- Ring on the front wall of a vacuum glove box. The operator's arm passes through it, and a latex glove is fitted over it.
- Wall: 304, 6 mm thick, with a hole of 208.2 mm. The joint must be vacuum-tight and the ring square to the wall.
- Glove: 8 in cuff for a 210 mm collar, 1 mm thick, with an 8 mm bead at its edge. The sleeve passes through the ring and is turned back over the outside, where a 12 mm band clamps it.
- A cap closes the port during pumping. Its O-ring, 195 mm bore and 5 mm cord, presses on the cuff over the ring's front end. A 187.4 mm spigot enters the cuff.
- Arm opening: 190 mm.
- Cap load at full vacuum, out to the middle of the O-ring's cord: 0.1013 MPa x π/4 x 200² = 3.2 kN.
- Posts either side leave a radius of 116 mm.
- 300 a year, for use at 10 to 40 °C.

The ring is a seat for rubber on three sides, so smooth, round faces matter more than strength. I turn it from 304, which welds to the wall.

It is 210 mm outside and 190 inside. The 10 mm wall is there for the cap's O-ring: with 0.8 mm chamfers the front face keeps 8.4 mm of flat, and the 5 mm cord runs along its middle. The cap's 3.2 kN loads that face with only about 0.6 MPa.

From the wall outward, the length of 31 mm is 5 mm beside the weld, a groove 8 mm wide and 2 deep for the bead, and 18 mm of plain cylinder for the 12 mm band. The groove keeps the cuff from creeping off. Its two lips are rounded to 0.5 mm, because a square outer one can cut the 1 mm latex stretched over it. Between that rounding and the front chamfer, 16.7 mm stays straight for the band.

Behind, a 208 mm spigot fills the wall's thickness with 0.2 mm of play. The 1 mm shoulder beside it lies on the wall and sets the ring square for welding.

The sleeve is dragged over the bore's inner edge whenever an arm moves, so that edge has a 2 mm chamfer.

The model, in CadQuery:

```python
"""Glove collar."""

import cadquery as cq

WALL = 6  # under full vacuum the panels dish 2 mm at 150 MPa
STEP = 2
COLLAR_BORE, COLLAR_D, COLLAR_L, COLLAR_EDGE = 190, 210, 31, 0.8  # for 8 in gloves
COLLAR_LEAD = 2  # where the sleeve is dragged over the inner edge
BEAD_Z = 9
BEAD_D = 8
BEAD_DEEP = 2
BEAD_LIP = 0.5  # rounds the groove's lips, so that they don't cut the stretched cuff

spigot = cq.Workplane("XY").circle((COLLAR_D - STEP) / 2).extrude(-WALL)

collar = (
    cq.Workplane("XY")
    .circle(COLLAR_D / 2)
    .extrude(COLLAR_L)
    .union(spigot)
    .faces(">Z")
    .workplane()
    .hole(COLLAR_BORE)
)
collar = collar.faces(">Z").edges().chamfer(COLLAR_EDGE)
collar = collar.faces("<Z").edges(cq.selectors.RadiusNthSelector(0)).chamfer(COLLAR_LEAD)

bead = (
    cq.Workplane("XY", origin=(0, 0, BEAD_Z - BEAD_D / 2))
    .circle((COLLAR_D + 1) / 2)
    .circle(COLLAR_D / 2 - BEAD_DEEP)
    .extrude(BEAD_D)
)

collar = collar.cut(bead)

# The groove's edges, then the larger two of them
groove = cq.selectors.BoxSelector((-1, -1, BEAD_Z - BEAD_D), (1, 1, BEAD_Z + BEAD_D))
result = collar.edges(groove).edges(cq.selectors.RadiusNthSelector(-1)).fillet(BEAD_LIP)
```
